This is the rotating top of a drone's outrunner motor. It joins three things: a steel magnet ring, the shaft and the rotor hub.

Datum: the face on which the hub sits, measured downward on the axis. The hub needs a 42 mm seat and six M3 threads on a 32 mm circle. The 12 mm shaft is pressed in; a shim on the upper bearing meets the bell at 7 mm. The magnet ring, 112 mm inside and 116 mm outside, has its upper edge at 10.5 mm and will be bonded on; the magnets inside it begin at 14.5 mm.

Keep clear of the coils, which reach up to 12 mm within a radius of 51 mm, and of the fixed bearing housing, 36 mm across, up to 8.5 mm. Warm air from the coils must get out at the top.

Peak values are 12 N m, 245 N of lift and 3,600 rpm. 1,600 a year.

At 3,600 rpm the magnet ring must run true to the shaft. The bell is therefore turned from 6061, with the ring's spigot and the shaft's bore cut in one chucking.

The spigot enters the ring by 3 mm and centres it for bonding. Twelve slots, 16 mm wide, are then milled through the wall. They stand open for 3.5 mm above the ring, about 670 mm² in all, and let the air out. The posts between them are about 13 mm wide. Peak torque puts 12 / 0.056 / 12 = 18 N on each, so they are amply strong.

The roof grows from 1.6 mm at the rim to 2.5 mm near the boss, where the ring's weight and shocks bend it most. The boss is 42 mm across and 7 mm thick: the hub's full seat, and room for the six M3 threads.

The part in CadQuery (millimetres):

```python
"""Motor bell. z points up, and the hub's seat, from which the brief measures downward, lies at z = 57."""

import cadquery as cq

BEARING_BORE = 12
BELL_D, BELL_BORE, RING_Z = 116, 112, (20.5, 46.5)
BELL_Z, BELL_BOSS_D = (43.5, 50, 51.6, 52.5, 57), 42  # spigot, ceiling, rim, top of the cone, top of the boss
BELL_SLOTS, BELL_SLOT_W, BELL_SPIGOT_WALL = 12, 16, 2
HUB_SCREW_R = 16
HUB_SCREWS = 6


def bell_profile():
    """Outside from the spigot's end to the boss, and inside, as (radius, z)."""
    spigot, ceiling, rim, cone, top = BELL_Z
    r, seat, bore = BELL_D / 2, BELL_BORE / 2 - 0.02, BEARING_BORE / 2 - 0.015
    outside = [
        (seat - 0.4, spigot),
        (seat, spigot + 0.4),
        (seat, RING_Z[1]),
        (r, RING_Z[1]),
        (r, rim - 0.5),
        (r - 0.5, rim),
        (BELL_BOSS_D / 2 + 3, cone),
        (BELL_BOSS_D / 2, cone + 2),
        (BELL_BOSS_D / 2, top),
    ]
    return outside, [
        (seat - BELL_SPIGOT_WALL, spigot),
        (seat - BELL_SPIGOT_WALL, ceiling),
        (bore, ceiling),
        (bore, top),
    ]


outside, inside = bell_profile()
bell = (
    cq.Workplane("XZ")
    .polyline([*outside, *reversed(inside)])
    .close()
    .revolve(360, (0, 0, 0), (0, 1, 0))
)

slots = (
    cq.Workplane("XY", origin=(0, 0, BELL_Z[0]))
    .polarArray(BELL_D / 2, 0, 360, BELL_SLOTS)
    .rect(14, BELL_SLOT_W)  # cooling air leaves here
    .extrude(BELL_Z[1] - BELL_Z[0])
)

screws = (
    cq.Workplane("XY", origin=(0, 0, BELL_Z[1]))
    .polarArray(HUB_SCREW_R, 0, 360, HUB_SCREWS)
    .circle(3 / 2)
    .extrude(8)
)

result = bell.cut(slots).cut(screws)
```
